Each of a robot's three wheels hangs, with its gearmotor, from a vertical steering shaft, and this part joins them; three a year. Heights are from the floor, y runs along the axle from the steering axis, x across. The 10 mm shaft ends at 92, with an M3 cross thread along y at 96. The 69 mm wheel, 7.6 wide, is centred on the axis. The gearmotor, 22.5 wide and 18.6 thick, has its wheel-side face at y = 7, its 7 mm output at 34.5 high, standing 2 mm out at the back, two M3 holes at x ±8.75, 55.1 high, and its top at 88. A 2.5 mm cable tie, 72 high, also straps it to this part. Its two leads must leave on the steering axis. A 3 mm pin, pushed up into the deck above at x 12, y −12, must be able to lock the heading. The tyre can push sideways with 10 N. Everything must turn within a 40 mm radius and stay below 109.

One printed ABS piece can hold shaft, motor, pin and leads in line, which at three a year beats a bent and screwed bracket.

The motor sits in a channel with 3 mm walls, open toward the wheel. Two M3 screws hold it, with nut pockets in the back wall. The channel passes clear of the boss and joins the head at 100, where a 10 N push at the floor gives 1,000 N mm. The 12.5 N that such a wheel carries, 21 mm from the channel's middle, adds 263. The channel alone, with 8,990 mm⁴, sees 1,263 x 14/8,990 = 2.0 MPa, which ABS bears even across its layers. The head, 40 wide and 7 thick, passes this moment on to the boss at about 1,263 x 6/(40 x 7²) = 3.9 MPa, along its layers, which it bears too. The back wall also widens into ribs up to 40 mm.

The head is 40 mm across and 7 mm thick, and it prints face down as a broad foot. With a 25 mm boss it gives the shaft a socket 15 mm deep and 10.2 mm wide. The cross screw draws the socket against the shaft and takes up the play.

A 3.1 mm hole takes the locking pin. Below the boss, a lug beside the steering axis has a 3.4 mm eye for the leads. The corners turn within 35 mm.

CAD program (FreeCAD, mm):

```python
"""Motor carrier."""

import math
import FreeCAD as App
import Part
from FreeCAD import Vector

M3_CLEAR = 3.4
NUT_POCKET = 1.2
SHAFT_D = 10
SHAFT_Z = 92
CROSS_Z = 96
TIMING_HOLE, TIMING_R, TIMING_ANGLE = 3.1, 17, 45
TYRE_D = 69
AXLE_Z = TYRE_D / 2
AXLE_D = 7
MOTOR_T = 18.6
MOTOR_Y = 7
MOTOR_HOLES = 17.5
MOTOR_HOLE_Z = AXLE_Z + 20.6
CARRIER_W, CARRIER_WALL, CARRIER_Z, CARRIER_TOP, CARRIER_BACK = 29, 3, 21, 107, MOTOR_Y + MOTOR_T + 3
HEAD_D, HEAD_T, BOSS_D, BOSS_Z, BOSS_FLAT = 40, 7, 25, 90, 11.5
RIB_TAPER = (48, 65)
LUG, LUG_Y = (8, 3, 7), 3  # the motor leads are knotted behind the lug
TIE_Z, TIE_W, TIE_T = 72, 2.5, 1

Y = Vector(0, 1, 0)


def polar(radius, angle, about=(0, 0)):
    return about[0] + radius * math.sin(math.radians(angle)), about[1] - radius * math.cos(math.radians(angle))


def row(count, pitch):
    return [(k - (count - 1) / 2) * pitch for k in range(count)]


def prism(points, direction):
    return Part.Face(Part.makePolygon(points + points[:1])).extrude(direction)


head_bottom = CARRIER_TOP - HEAD_T
left, right = Vector(-HEAD_D / 2, 0, head_bottom), Vector(HEAD_D / 2, 0, head_bottom)
front = Part.Arc(left, Vector(0, -HEAD_D / 2, head_bottom), right).toShape()
sides = Part.makePolygon([right, right + Y * CARRIER_BACK, left + Y * CARRIER_BACK, left])
head = Part.Face(Part.Wire([front] + sides.Edges)).extrude(Vector(0, 0, HEAD_T))
head = head.cut(Part.makeCylinder(TIMING_HOLE / 2, HEAD_T, Vector(*polar(TIMING_R, TIMING_ANGLE), head_bottom)))

# The back wall runs out to both sides as ribs, with slots for the cable tie.
outline = [(CARRIER_W / 2, RIB_TAPER[0]), (HEAD_D / 2, RIB_TAPER[1]), (HEAD_D / 2, CARRIER_TOP), (-HEAD_D / 2, CARRIER_TOP), (-HEAD_D / 2, RIB_TAPER[1]), (-CARRIER_W / 2, RIB_TAPER[0])]
wall = prism([Vector(x, CARRIER_BACK, z) for x, z in outline], Y * -CARRIER_WALL)
for x in row(2, CARRIER_W + 2 * TIE_T):
    corner = Vector(x - TIE_T, CARRIER_BACK - CARRIER_WALL, TIE_Z - (TIE_W + 1) / 2)
    wall = wall.cut(Part.makeBox(2 * TIE_T, CARRIER_WALL, TIE_W + 1, corner))

height = head_bottom - CARRIER_Z
inner_w = CARRIER_W - 2 * CARRIER_WALL
channel = Part.makeBox(CARRIER_W, CARRIER_BACK - MOTOR_Y, height, Vector(-CARRIER_W / 2, MOTOR_Y, CARRIER_Z))
channel = channel.cut(Part.makeBox(inner_w, MOTOR_T, height, Vector(-inner_w / 2, MOTOR_Y, CARRIER_Z)))

boss_h = head_bottom - BOSS_Z
boss = Part.makeCylinder(BOSS_D / 2, boss_h, Vector(0, 0, BOSS_Z))
boss = boss.cut(Part.makeBox(BOSS_D, BOSS_D, boss_h, Vector(-BOSS_D / 2, -BOSS_FLAT - BOSS_D, BOSS_Z)))

lug = Part.makeBox(*LUG, Vector(-LUG[0] / 2, LUG_Y - LUG[1] / 2, BOSS_Z - LUG[2]))
lug = lug.cut(Part.makeCylinder(M3_CLEAR / 2, LUG[1], Vector(0, LUG_Y - LUG[1] / 2, BOSS_Z - LUG[2] / 2), Y))

carrier = head.multiFuse([wall, channel, boss, lug]).removeSplitter()

shaft_r, sink_r = SHAFT_D / 2 + 0.1, SHAFT_D / 2 + 0.7
sink_h = sink_r - shaft_r
carrier = carrier.cut(Part.makeCylinder(shaft_r, CARRIER_TOP - SHAFT_Z, Vector(0, 0, SHAFT_Z)))
carrier = carrier.cut(Part.makeCone(shaft_r, sink_r, sink_h, Vector(0, 0, CARRIER_TOP - sink_h)))
carrier = carrier.cut(Part.makeCylinder(M3_CLEAR / 2, BOSS_FLAT + SHAFT_D, Vector(0, -BOSS_FLAT, CROSS_Z), Y))

carrier = carrier.cut(Part.makeCylinder(AXLE_D / 2 + 0.5, CARRIER_WALL, Vector(0, CARRIER_BACK, AXLE_Z), -Y))
nut_r = 2.9 / math.cos(math.radians(30))
for x in row(2, MOTOR_HOLES):
    centre = Vector(x, CARRIER_BACK, MOTOR_HOLE_Z)
    carrier = carrier.cut(Part.makeCylinder(M3_CLEAR / 2, CARRIER_WALL, centre, -Y))
    angles = [math.radians(30 + 60 * k) for k in range(6)]
    corners = [centre + Vector(nut_r * math.cos(a), 0, nut_r * math.sin(a)) for a in angles]
    carrier = carrier.cut(prism(corners, Y * -NUT_POCKET))  # M3 nut

result = carrier.removeSplitter()
Part.show(result)
```
